Wanted: a dummy lens that gives a toy drone's face its eyes. It should look like deep, dark glass from any side.

- Seat: a cone in the front of a plastic bezel, 10.4 mm across at the surface. It narrows by 36 degrees a side to 7.6 mm at 1.9 mm depth, where it opens into a hollow.
- At least 2 mm is free behind that opening.
- The lens goes in from the front and must centre itself.
- No optical duty and no load beyond a fingertip; dry air, 0 to 40 °C.
- Two per drone, 120,000 a year.

Gloss and depth are the whole job, so I mould it in dark polycarbonate in a polished tool.

The back is a cone that matches the seat, and it centres the lens as it is pressed in. The lens is 10.3 mm across, 0.04 mm smaller in radius than the seat, which leaves room for a film of glue. The cone ends 0.8 mm below the surface, short of the opening.

A flat ring stands 0.4 mm above the bezel, and inside it a dome rises to 1.5 mm, so the piece catches light like a camera lens. Solid, it would be 2.3 mm thick in the middle and could sink as it cools, which a gloss surface shows at once. The back is therefore hollowed, leaving 1.3 mm at the centre. The cone is short for the same reason: if it ended 1.4 mm below the surface, a ring 2.0 mm thick would remain under the foot of the dome, half as thick again as the centre, and the gloss could still sink there. With the cone and the hollow's rim ending at 0.8 mm, that ring is 1.5 mm thick. The mould parts at the widest diameter, where the line meets the edge of the seat.

The part in FreeCAD (millimetres):

```python
"""Eye lens. A dome inside a flat ring, with a conical back that sits in the bezel."""

import math
import FreeCAD as App
import Part
from FreeCAD import Vector

EYE_D = 10.4


def ring(corners):
    """A closed wire through (point, radius) corners."""
    spots, runs, edges = [p for p, _ in corners], [], []
    for k, (at, (_, radius)) in enumerate(zip(spots, corners)):
        if not radius:
            runs.append((at,))
            continue
        back = (spots[k - 1] - at).normalize()
        on = (spots[(k + 1) % len(spots)] - at).normalize()
        half = back.getAngle(on) / 2
        reach, rise = radius / math.tan(half), radius / math.sin(half) - radius
        runs.append((at + back * reach, at + (back + on).normalize() * rise, at + on * reach))
    for run, after in zip(runs, runs[1:] + runs[:1]):
        if len(run) > 1:
            edges.append(Part.Arc(*run).toShape())
        edges.append(Part.LineSegment(run[-1], after[0]).toShape())
    return Part.Wire(edges)


def turned(profile):
    """A solid of revolution from (radius, height, corner radius) corners."""
    face = Part.Face(ring([(Vector(r, 0, z), corner) for r, z, corner in profile]))
    return Part.makeSolid(face.revolve(Vector(0, 0, 0), Vector(0, 0, 1), 360))


r = EYE_D / 2 - 0.04
lens = turned([(r - 1.9, -0.8, 0), (r - 0.58, -0.8, 0), (r, 0, 0), (r - 0.05, 0.4, 0), (r - 0.9, 0.4, 0), (r / 2 - 0.6, 1.5, 6), (0, 1.5, 0), (0, 0.2, 0),
               (r / 2 - 0.9, 0.2, 2)])

result = lens
Part.show(result)
```
